Needed: the return spring for a finger trigger that turns on a small servo's horn.
- The horn is 16 mm across. Between the servo's face and the back of the lever there are 5.3 mm, measured along the axis.
- A fixed roof lies 10.2 mm above the axis and runs back over the servo; one end of the spring can push up on it.
- The lever hangs down in front of the axis and has a flat on its back, 10.2 mm from the axis and running from 10 to 20 mm below it, for the other end.
- The trigger closes through 51°. The finger pulls about 24 mm from the axis and should feel roughly 3 N at the start and never more than 8 N.
- No screws or hooks: the spring goes in slack and is trapped as the parts slide together.
- Thousands of strokes a week, indoors; 100 springs a year.

The only free room is a ring round the horn, so the coil goes there: mean diameter 19.3 mm, which leaves 1.1 mm a side over the horn. Three and a quarter turns of 1.1 mm music wire at 1.15 mm pitch take 4.8 mm of the 5.3 mm available.

A coil this wide is soft, at about 1.24 N·mm per degree with its legs counted. Sixty degrees of preload give 74 N·mm, or 3.1 N at the finger. The stroke adds 51°, which makes 138 N·mm and 5.7 N. The wire then works between about 600 and 1,100 MPa, around half its strength at most, which suits a spring that cycles all day.

Both legs are straight and 18 mm long, a quarter turn apart when fitted. One lies flat under the roof and the other runs down the lever's flat. With no hooks to form or catch, the spring winds itself as servo and trigger are pushed home.

The model, in FreeCAD:

```python
"""Trigger spring, drawn as fitted with the trigger open, so already wound up by 60 degrees ("free").
To be coiled slack: 3 turns and 30 degrees at 20.3 mm mean diameter, legs 150 degrees apart.
z is the horn's axis and points away from the servo, y points up; z = 0 is the middle of the first wire, 0.75 mm off the servo's face."""

import math
import FreeCAD as App
import Part
from FreeCAD import Vector

TRIGGER_SPRING = dict(d=1.1, r=9.65, fixed=18, start=90, wind=3 * 360 + 90, moving=18, pitch=1.15, free=60)


def spring_path(r, fixed, start, wind, moving, pitch, **_):
    """Tip of the fixed leg, start and end of the coil, tip of the moving leg. The coil runs clockwise about z."""
    def on_coil(angle, z):
        a = math.radians(angle)
        return Vector(r * math.cos(a), r * math.sin(a), z), Vector(math.sin(a), -math.cos(a), 0)
    (a, ahead), (b, onward) = on_coil(start, 0), on_coil(start - wind, pitch * wind / 360)
    return a - ahead * fixed, a, b, b + onward * moving


sizes = TRIGGER_SPRING

tip, a, b, end = spring_path(**sizes)
pitch, turns = sizes["pitch"], sizes["wind"] / 360

coil = Part.makeHelix(pitch, pitch * turns, sizes["r"], 0, True)
coil.rotate(Vector(0, 0, 0), Vector(0, 0, 1), sizes["start"])
path = Part.Wire([Part.makeLine(tip, a)] + coil.Edges + [Part.makeLine(b, end)])

profile = Part.Wire([Part.makeCircle(sizes["d"] / 2, tip, a - tip)])
spring = path.makePipeShell([profile], True, False)

result = spring
Part.show(result)
```
